A sheet-steel box sits on top of a robot station's shroud, and a stiff air hose leaves it through one side. The opposite side has a flange with two screws. The hose side has none, so it could lift. Something small has to hold it down.

The box's rear wall is flat and stands upright on the shroud. An M4 nut is already fixed in the shroud, 10 mm behind that wall and 16 mm in from the hose side. What you design is welded to the wall's foot and lies flat on the shroud.

If the hose pulls up with 100 N, about 140 N arrives at this screw. It's in view and near hands. 400 a year.

This is a 20 mm square of 2 mm DC01 with a 4.5 mm hole in its middle. One edge butts against the box's rear wall, which puts the hole 10 mm out, over the nut.

The weld edge sees the worst bending. The corner radii leave 16 mm of it against the wall: 140 N × 10 mm over 10.7 mm³ is about 131 MPa, and the screw's head shortens that lever. Thin sheet is therefore enough, and it welds easily to a sheet-metal box.

A flange bent from the box's own wall would need another fold on a separate end piece. A laser-cut square costs next to nothing. Its corners have a 2 mm radius and it is tumbled before welding, since hands come near.

The part in CadQuery (millimetres):

```python
"""Hose box lug."""

import cadquery as cq

SHEET_T = 2
BOX_LUG_SIDE = 20
CLEAR = {3: 3.4, 4: 4.5, 5: 5.5, 6: 6.6, 8: 9, 10: 11, 12: 13.5, 16: 17.5}

result = (
    cq.Workplane("XY")
    .box(BOX_LUG_SIDE, BOX_LUG_SIDE, SHEET_T, centered=(True, True, False))
    .edges("|Z")
    .fillet(2)
    .faces(">Z")
    .workplane()
    .hole(CLEAR[4])
)
```
